- Joins a flat arm to a gearmotor's shaft, in a battery-driven desktop novelty. One each, 3,000 a year.
- Datum: the shaft's axis at the arm's face, with depth toward the gearbox.
- Gearbox wall at depth 8.4. The shaft ends at depth 2. It is 7 across with two flats 5 apart over its last 5.5, and has a pilot for a 2.2 mm tapping screw in its end.
- The arm is 6 thick, with 2.4 holes on a radius of 12, at 170, 260 and 350° from the line of the shaft's flats, anticlockwise as seen from the gearbox. Its 2.2 x 13 tapping screws come from the far side. An eye of 10.5 at its centre leaves room for a screw head.
- Torque up to 0.4 N m, both ways, when somebody forces the arm.
- It must come off again for repair.

A blind socket with flats and deep screw pilots can't be cut from sheet in one piece, and 3,000 a year carries a small mould. ABS takes tapping screws without cracking easily.

The hub is 30 across and 7 deep, which leaves 1.4 to the gearbox. A 2 mm face lies on the arm. Behind it the hub is cored out to a rim of 1.6 and a socket wall of 1.5 to 2.5, joined by 1.2 ribs, so no thick mass is left to sink. Everything opens toward the gearbox and the mould parts at the rim. The draft is 1° outside and in the pockets, and 0.6° in the socket and pilots.

The socket has 0.1 of play at its floor and, with the draft, 0.2 at its mouth. It takes in 5 mm of the flats. At 0.4 N m, flats in full touch would press with about 10 MPa on average and 20 at their edges. With the play they touch first along their edges near the floor, where the ABS may yield and bed in. That costs a little more play, but not the hold: at a yield stress of 40 MPa, a strip 1.1 wide and 2.5 long on each flat carries 2 x 40 x 1.1 x 2.5 x 1.9 = 418 N mm, or 0.42 N m.

Four bosses of 4.6 have 1.7 pilots; the arm uses three. A 2.4 hole in the face takes the screw into the shaft.

CAD program (FreeCAD, mm):

```python
"""Hub. The finger lies on z = 0."""

import math
import FreeCAD as App
import Part
from FreeCAD import Vector

SHAFT = 7
SHAFT_FLATS = 5
HUB_DIA, HUB_HEIGHT, HUB_FACE, HUB_WALL, HUB_DRAFT = 30, 7, 2, 1.6, 1
HUB_BOSS, HUB_RIB, SOCKET_PLAY, PIN_DRAFT = 4.6, 1.2, 0.1, 0.6  # cored from the gearbox side
FINGER_CIRCLE = 24
FINGER_HOLE = 2.4
FINGER_PILOT = 1.7
FINGER_SCREW_START, HUB_HOLES = 170, 4  # the hub's fourth hole stays empty
FINGER_SCREW_STEP = 360 / HUB_HOLES
POCKET_CORNER = 0.7
Z_AXIS = Vector(0, 0, 1)


def finger_screws(shape):
    """Copies of a shape, turned from +X to each of the hub's holes."""
    return [shape.rotated(Vector(), Z_AXIS, FINGER_SCREW_START + i * FINGER_SCREW_STEP) for i in range(HUB_HOLES)]


def flatted(diameter, flats, z):
    """A circle with two flats that lie along X."""
    r, y = diameter / 2, flats / 2
    x = math.sqrt(r**2 - y**2)
    a, b, c, d = Vector(x, -y, z), Vector(x, y, z), Vector(-x, y, z), Vector(-x, -y, z)
    return Part.Wire([
        Part.Arc(a, Vector(r, 0, z), b).toShape(),
        Part.LineSegment(b, c).toShape(),
        Part.Arc(c, Vector(-r, 0, z), d).toShape(),
        Part.LineSegment(d, a).toShape(),
    ])


def hub_envelope():
    """The hub's outside, widest at the parting."""
    envelope = Part.makeCone(HUB_DIA / 2 - HUB_HEIGHT * math.tan(math.radians(HUB_DRAFT)), HUB_DIA / 2, HUB_HEIGHT)
    return envelope.makeFillet(0.4, [e for e in envelope.Edges if e.CenterOfMass.z < 0.01])


def pocket_outline(z, inset):
    """The rounded pocket between a rib along +X and one along +Y, drawn in by inset."""
    inner = SHAFT / 2 + HUB_WALL
    outer = HUB_DIA / 2 - HUB_WALL
    boss = Vector(FINGER_CIRCLE / 2, 0, 0)

    # Centres of the corner arcs: shaft wall to rib, rib to boss, boss to outer wall
    y = HUB_RIB / 2 + POCKET_CORNER
    boss_r = HUB_BOSS / 2 + POCKET_CORNER
    outer_r = outer - POCKET_CORNER
    x = (outer_r**2 - boss_r**2 + boss.x**2) / (2 * boss.x)
    c1 = Vector(math.sqrt((inner + POCKET_CORNER)**2 - y**2), y, 0)
    c2 = Vector(boss.x - math.sqrt(boss_r**2 - y**2), y, 0)
    c3 = Vector(x, math.sqrt(outer_r**2 - x**2), 0)

    def unit(v):
        return v * (1 / v.Length)

    def swap(v):
        return Vector(v.y, v.x, 0)

    # Each corner: centre, direction to its start, direction to its end
    to_rib = Vector(0, -1, 0)
    corners = [
        (c1, unit(c1 * -1), to_rib),
        (c2, to_rib, unit(boss - c2)),
        (c3, unit(boss - c3), unit(c3)),
    ]
    corners += [(swap(c), swap(end), swap(start)) for c, start, end in reversed(corners)]

    # Middle of the arc that follows each corner; the ribs are straight
    diagonal = unit(Vector(1, 1, 0))
    on_boss = boss + unit(c2 + c3 - boss * 2) * (HUB_BOSS / 2 + inset)
    middles = [None, on_boss, diagonal * (outer - inset), swap(on_boss), None, diagonal * (inner + inset)]

    r = POCKET_CORNER - inset
    arcs = [(c + start * r, c + unit(start + end) * r, c + end * r) for c, start, end in corners]
    edges = []
    for i, (start, middle, end) in enumerate(arcs):
        edges.append(Part.Arc(start, middle, end).toShape())
        following = arcs[(i + 1) % len(arcs)][0]
        if middles[i] is None:
            edges.append(Part.LineSegment(end, following).toShape())
        else:
            edges.append(Part.Arc(end, middles[i], following).toShape())
    return Part.Wire(edges).translated(Vector(0, 0, z))


hub = hub_envelope()

pocket_inset = (HUB_HEIGHT - HUB_FACE) * math.tan(math.radians(HUB_DRAFT))
pocket = Part.makeLoft([pocket_outline(HUB_FACE, pocket_inset), pocket_outline(HUB_HEIGHT, 0)], True, True)
pocket = pocket.makeFillet(0.5, [e for e in pocket.Edges if e.CenterOfMass.z < HUB_FACE + 0.01])
for tool in finger_screws(pocket):
    hub = hub.cut(tool)

# Socket for the gearmotor's 7 mm double-flat shaft
spread = 2 * HUB_HEIGHT * math.tan(math.radians(PIN_DRAFT))
socket = Part.makeLoft([
    flatted(SHAFT + SOCKET_PLAY, SHAFT_FLATS + SOCKET_PLAY, HUB_FACE),
    flatted(SHAFT + SOCKET_PLAY + spread, SHAFT_FLATS + SOCKET_PLAY + spread, HUB_FACE + HUB_HEIGHT),
], True, True)
hub = hub.cut(socket)
socket_mouth = [
    e for e in hub.Edges
    if all(v.Z > HUB_HEIGHT - 0.01 and math.hypot(v.X, v.Y) < SHAFT / 2 + HUB_WALL / 2 for v in e.Vertexes)
]
hub = hub.makeChamfer(0.3, socket_mouth)

hub = hub.cut(Part.makeCylinder(FINGER_HOLE / 2, HUB_HEIGHT + 2, Vector(0, 0, -1)))
pilot = Part.makeCone(
    FINGER_PILOT / 2,
    FINGER_PILOT / 2 + HUB_HEIGHT * math.tan(math.radians(PIN_DRAFT)),
    HUB_HEIGHT,
    Vector(FINGER_CIRCLE / 2, 0, 0),
)
for tool in finger_screws(pilot):
    hub = hub.cut(tool)

result = hub
Part.show(result)
```
